- One of three arms that reach from a rotor's hub toward the rim of a 300 mm, 128 g wafer, in a cleanroom pre-aligner.
- Radii are from the rotor's axis, heights from the floor of the hub's pocket.
- Hub: pocket 16 wide and 2.8 deep, from radius 22.4 to the hub's rim at 41.5, inner corners of radius 3.5. A 2.5 dowel stands at radius 30.3; M2 screws come from below at 25.3 and 35.3.
- Finger, which carries the wafer's pad: foot from radius 114.3 to 122.5, with a round-ended slot 4.4 wide and 2.8 high that ends at 121.7. One M2 screw enters from below at 118.
- Room: a lift carrier rises to 2.4 below the datum. The wafer lies at 13.3, and a robot's hand needs 9 free under it.
- Load: 20 N down on the pad, at radius 152.8, from a wiping hand.
- 450 a year.

A wiping hand sets the strength, since the wafer weighs only 128 g. The weakest section is the narrow end at the finger's screw, where 20 N x 34.8 mm / 2.45 mm³ = 284 MPa. Annealed 304 would bend there; 17-4PH, aged to a yield of about 725 MPa, has a margin of 2.5.

The arm is flat, so it is laser-cut from sheet, ground to 2.8 mm, then drilled and tapped. At that thickness it lies flush with the hub and leaves 10.5 mm under the wafer.

In plan it tapers from 15.9 mm to 5.2, as the bending moment falls from 20 x 111 at the hub's rim to 20 x 40 N mm near the finger. The root fills its pocket with 0.08 mm of play, and the dowel fixes its radius.

The end is a tongue 4.3 mm wide in the finger's slot, so the finger cannot turn on its single screw.

The model, in build123d:

```python
"""Rotor arm."""

from functools import cache
from build123d import *

FIT = 0.04  # comes off pilots and tongues
CLEAR = {2: 2.4, 2.5: 2.9, 3: 3.4, 4: 4.5}
SUNK_HEAD, SMALL_SUNK_HEAD = 2.24, 1.5  # ISO 10642 and JCIS 10-70 instrument screws: head, in diameters
ARM_T = 2.8
ARM_W = 16
ARM_ROOT = 22.5
ARM_ROOT_R = 3.5
ARM_TAPER = 55
ARM_WAIST = 5.2
TIP_W = 6
ARM_SCREW_R = (25.3, 35.3)
ARM_DOWEL_R = 30.3
DOWEL_D = 2.5
ARM_EDGE = 0.3
ARM_HOLE_D = 2.8
ROTOR_ARM_HOLES = (46.3, 102)
SCALLOP_L = 1.8
TENON_W = 4.4
TENON_SCREW = 3.7
TENON_HOLE = 2.2
STEP_FOOT = 114.3
STEP_HEEL = 122.5
UP = (0, 0, 1)
DOWN = (0, 0, -1)
RIGHT = (1, 0, 0)
LEFT = (-1, 0, 0)
BACK = (0, 1, 0)
HANGS = (Align.CENTER, Align.CENTER, Align.MAX)


def at(x, y, z, way=UP):
    """A place whose z axis points the given way."""
    return Location(Plane((x, y, z), x_dir=BACK if way[0] else RIGHT, z_dir=way))


def drill(places, d, depth):
    with Locations(*places):
        Cylinder(d / 2, depth, align=HANGS, mode=Mode.SUBTRACT)


def countersink(places, d, depth, head=SUNK_HEAD, hole=None):
    drill(places, hole or CLEAR[d], depth)
    with Locations(*places):
        Cone(d / 2, head * d / 2, (head - 1) * d / 2, align=HANGS, mode=Mode.SUBTRACT)


def corner(sketch, x, y):
    return sketch.vertices().sort_by_distance((x, y, 0))[0]


def arm_plan(foot, heel):
    """An arm seen from above: parallel root, taper, and a scallop in to the tenon, which runs from the inner end of the finger's foot to 0.8 short of its outer end."""
    half, tenon, end = ARM_W / 2 - FIT, TENON_W / 2 - FIT, heel - TIP_W / 2
    with BuildSketch() as plan:
        with BuildLine():
            flank = Polyline((ARM_ROOT, 0), (ARM_ROOT, half), (ARM_TAPER, half), (foot - SCALLOP_L, ARM_WAIST / 2))
            TangentArc((foot, tenon), flank @ 1, tangent=LEFT)
            Line((foot, tenon), (end, tenon))
            CenterArc((end, 0), tenon, 0, 90)
            mirror(about=Plane.XZ)
        make_face()
        fillet([corner(plan, ARM_ROOT, side * half) for side in (-1, 1)], ARM_ROOT_R)
    return plan.sketch


def blade(foot, heel, tooling_holes):
    """x is the radius from the rotor's axis; z = 0 is the underside. It bends 0.04 under its third of a wafer."""
    with BuildPart() as part:
        extrude(arm_plan(foot, heel), ARM_T, dir=UP)
        chamfer(part.edges().group_by(Axis.Z)[-1], ARM_EDGE)
        drill([at(ARM_DOWEL_R, 0, ARM_T)], DOWEL_D, ARM_T)
        drill([at(r, 0, ARM_T) for r in ARM_SCREW_R], 2, ARM_T)  # M2
        drill([at(r, 0, ARM_T) for r in tooling_holes], ARM_HOLE_D, ARM_T)
        countersink([at(foot + TENON_SCREW, 0, 0, DOWN)], 2, ARM_T, SMALL_SUNK_HEAD, TENON_HOLE)
    return part.part


@cache
def make_rotor_arm():
    return blade(STEP_FOOT, STEP_HEEL, ROTOR_ARM_HOLES)


result = make_rotor_arm()
```
